- Collects the air of a suction fan, 2.5 l/s, and blows it back over the fan's motor to cool it.
- Datum: fan axis; z from the glass; mm.
- Below: a flat cover with a foam gasket, top at z 29.4, and 6 mm bosses for ST2.9 at (±44, ±13).
- Inside: impeller R35.6, z 29 to 39.2, hub to z 41. It turns anticlockwise, seen from above.
- Above: the motor hangs in three rubber grommets standing at z 50.5, R19.5, at 90°, 210° and 330°, with ST2.9 screws. Its 9 mm tube starts at z 42.
- Two circuit boards rest at z 53 on (±27, ±13), ST2.2.
- Up to six 1.2 mm leads pass on each side near y ±27.5, at z 55 to 60, and must not touch the motor.
- A tank stands beyond x 29.5 where y exceeds 31.5. From that corner its wall slants to (40, 19), and beyond x 40 it stands wherever y exceeds 19.
- 60,000 a year.

Housing, motor mount, board posts and lead holders all belong to one height stack, so they are one ABS moulding with walls of 1.8 mm.

The volute is a plain round of R38, which leaves 2.3 mm round the impeller. The air leaves it by two ducts on opposite sides, each 52 mm wide and reaching to y 39.5. Two tongues, at 150° and 330°, part the flow between them, and clear the impeller by 1.4 mm. The impeller turns anticlockwise, so they stand just after each duct and turn the air out into it. At 30° and 210° they would stand just before each duct and hold the air back.

Over each duct a hood rises to z 52.5 and opens inwards, at the motor. The openings are some 7 x 52 mm, so the air leaves at about 3.4 m/s. Their sides lean by 3°, so the two halves of the mould shut off on each other there and no slide is needed.

Three posts carry the grommets and four the boards. Four slotted forks up to z 60.5 pinch the leads. Two of the four feet have collars that slip over their bosses and centre the housing on the fan's inlet.

The part in FreeCAD (millimetres):

```python
"""Fan housing. The air leaves its two hoods inwards, to cool the fan's motor."""

import math
import FreeCAD as App
import Part
from FreeCAD import Vector

THIN = 2  # the housing's feet, and the cover below
RIB = 1.4
DRAFT = 1
FINE_DRAFT = 0.6  # walls, tongues, forks and pilot holes
BOSS_D, PILOT_D, CLEAR_D = 6, 2.3, 3.2  # for ST2.9 tapping screws
SMALL_BOSS_D = 4.8
SMALL_PILOT_D = 1.7
FOAM_SQUEEZED = 1.4
EAR_W, LOCATOR_H, LOCATOR_PLAY, LOCATOR_LEAD = 9, 1.2, 0.1, 12  # two ears slip over their bosses and locate the housing
Z_COVER = 26  # underside of the chamber cover
Z_COVER_TOP = Z_COVER + THIN
Z_UNITS = Z_COVER_TOP + FOAM_SQUEEZED  # the housing stands here
IMPELLER_R = 35
VOLUTE_R, DUCT_L, DUCT_INNER, DUCT_OUTER, FAN_WALL = 38, 52, 33, 39.5, 1.8
Z_FAN_TOP, Z_HOODS, SHUT_OFF = 43.5, 52.5, 3  # two hoods turn the air inwards, on to the fan's motor
FORK_X, FORK_Y, FORK_W, Z_FORKS, FORK_DEPTH = 10, 27.5, 6, 60.5, 6  # four forks pinch the leads that pass the fan
FAN_SCREWS = [Vector(sx * 44, sy * 13, 0) for sx in (-1, 1) for sy in (-1, 1)]
FAN_LOCATORS = [FAN_SCREWS[0], FAN_SCREWS[3]]
FAN_POSTS = [Vector(sx * 27, sy * 13, 0) for sx in (-1, 1) for sy in (-1, 1)]  # these carry the boards
FAN_MOUNTS = [App.Rotation(Vector(0, 0, 1), a).multVec(Vector(0, 19.5, 0)) for a in (0, 120, 240)]
Z_GROMMET = 50.5
FAN_TUBE_D = 9
Z_BOARD = 53
WIRE_D = 1.2


def taper(root, tip, draft):
    """How far a side leans in between the heights root and tip."""
    return abs(tip - root) * math.tan(math.radians(draft))


def post(at, root, tip, d, draft=DRAFT):
    """A round post or core pin along Z, d across at its tip and wider at its root."""
    return Part.makeCone(d / 2 + taper(root, tip, draft), d / 2, abs(tip - root),
                         at + Vector(0, 0, root), Vector(0, 0, tip - root))


def rod(at, z0, z1, d):
    return Part.makeCylinder(d / 2, z1 - z0, at + Vector(0, 0, z0))


def pilot(at, mouth, floor, d):
    """A cored hole with the least draft, d across halfway down."""
    return post(at, mouth, floor, d - taper(mouth, floor, FINE_DRAFT), FINE_DRAFT)


def oblong(at, length, width, z):
    x, y = length / 2, width / 2
    corners = [(-x, -y), (x, -y), (x, y), (-x, y), (-x, -y)]
    return Part.makePolygon([at + Vector(px, py, z) for px, py in corners])


def block(at, length, width, root, tip):
    """A rectangular block from the height root to the height tip; it narrows on the way by its draft."""
    lean = 2 * taper(root, tip, FINE_DRAFT)
    return Part.makeLoft([oblong(at, length, width, root), oblong(at, length - lean, width - lean, tip)], True, True)


def locator(at, z):
    """A collar under an ear, whose flared mouth slips over the boss that the ear lies on."""
    return post(at, z, z - LOCATOR_H, EAR_W - 0.2).cut(post(at, z - LOCATOR_H, z, BOSS_D + LOCATOR_PLAY, LOCATOR_LEAD))


def fan_plan(grow, z):
    """The fan's round volute with its two ducts."""
    r, x, y = VOLUTE_R + grow, DUCT_L / 2 + grow, DUCT_OUTER + grow
    corner, neck = 2.5 + grow, 4 - grow
    c = corner * (1 - math.sqrt(0.5))
    # the neck fillet between volute and duct: its centre, its end on the volute and its middle
    nx = x + neck
    ny = math.sqrt((r + neck) ** 2 - nx ** 2)
    vx, vy = nx * r / (r + neck), ny * r / (r + neck)
    half_angle = math.atan2(ny, nx) / 2
    mx, my = nx - neck * math.cos(half_angle), ny - neck * math.sin(half_angle)
    edges = []
    for s in (1, -1):
        def p(px, py):
            return Vector(s * px, s * py, z)

        edges += [
            Part.Arc(p(vx, -vy), p(r, 0), p(vx, vy)).toShape(),
            Part.Arc(p(vx, vy), p(mx, my), p(x, ny)).toShape(),
            Part.LineSegment(p(x, ny), p(x, y - corner)).toShape(),
            Part.Arc(p(x, y - corner), p(x - c, y - c), p(x - corner, y)).toShape(),
            Part.LineSegment(p(x - corner, y), p(corner - x, y)).toShape(),
            Part.Arc(p(corner - x, y), p(c - x, y - c), p(-x, y - corner)).toShape(),
            Part.LineSegment(p(-x, y - corner), p(-x, ny)).toShape(),
            Part.Arc(p(-x, ny), p(-mx, my), p(-vx, vy)).toShape(),
        ]
    return Part.Wire(edges)


def fan_body(grow, root, tip):
    """The fan's plan drawn upwards, with the draft of its walls."""
    return Part.makeLoft([fan_plan(grow, root), fan_plan(grow - taper(root, tip, FINE_DRAFT), tip)], True, True)


def between_hoods(low):
    """From the height low upwards. Its sides are where the mould's halves slide on each other, and leave the hoods open."""
    high = Z_HOODS + 1
    y0, y1 = [DUCT_INNER + (z - Z_FAN_TOP + FAN_WALL) * math.tan(math.radians(SHUT_OFF)) for z in (low, high)]
    section = [(-y0, low), (y0, low), (y1, high), (-y1, high), (-y0, low)]
    profile = Part.makePolygon([Vector(-2 * VOLUTE_R, y, z) for y, z in section])
    return Part.Face(profile).extrude(Vector(4 * VOLUTE_R, 0, 0))


def foot(at):
    """An ear around its screw, on an arm that reaches into the fan's wall."""
    out = Vector(at).normalize() * (EAR_W / 2)
    side = Vector(-out.y, out.x, 0)
    tip = at + Vector(0, 0, Z_UNITS)
    inner = at * 0.75 + Vector(0, 0, Z_UNITS)
    outline = Part.Wire([
        Part.Arc(tip - side, tip + out, tip + side).toShape(),
        Part.LineSegment(tip + side, inner + side).toShape(),
        Part.LineSegment(inner + side, inner - side).toShape(),
        Part.LineSegment(inner - side, tip - side).toShape(),
    ])
    return Part.Face(outline).extrude(Vector(0, 0, THIN))


roof = Z_FAN_TOP - FAN_WALL
forks = [Vector(sx * FORK_X, sy * FORK_Y, 0) for sx in (-1, 1) for sy in (-1, 1)]

room = fan_body(0, Z_UNITS, Z_HOODS - FAN_WALL).cut(between_hoods(roof))
tongue = block(Vector(VOLUTE_R, 0, 0), 2 * (VOLUTE_R - IMPELLER_R - 2), RIB + 0.2, roof, Z_UNITS + 1)
for a in (150, 330):  # these part the flow between the two ducts, each just after its duct as the impeller turns
    room = room.cut(tongue.rotated(Vector(0, 0, 0), Vector(0, 0, 1), a))

housing = fan_body(FAN_WALL, Z_UNITS, Z_HOODS).cut(between_hoods(Z_FAN_TOP))
added = [foot(at) for at in FAN_SCREWS]
added += [locator(at, Z_UNITS) for at in FAN_LOCATORS]
added += [post(at, Z_FAN_TOP, Z_GROMMET, BOSS_D + 0.5) for at in FAN_MOUNTS]
added += [post(at, Z_FAN_TOP, Z_BOARD, SMALL_BOSS_D) for at in FAN_POSTS]
added += [block(at, FAN_WALL, FORK_W, Z_FAN_TOP, Z_FORKS) for at in forks]
housing = housing.multiFuse(added).removeSplitter()

housing = housing.cut(room)
holes = [block(at, 2 * FAN_WALL, 2 * WIRE_D, Z_FORKS, Z_FORKS - FORK_DEPTH) for at in forks]
holes += [rod(Vector(0, 0, 0), roof, Z_FAN_TOP, FAN_TUBE_D + 1.5)]
holes += [rod(at, Z_UNITS, Z_UNITS + THIN, CLEAR_D) for at in FAN_SCREWS]
holes += [pilot(at, Z_GROMMET, roof, PILOT_D) for at in FAN_MOUNTS]
holes += [pilot(at, Z_BOARD, Z_FAN_TOP, SMALL_PILOT_D) for at in FAN_POSTS]
housing = housing.cut(holes)

result = housing.removeSplitter()
Part.show(result)
```
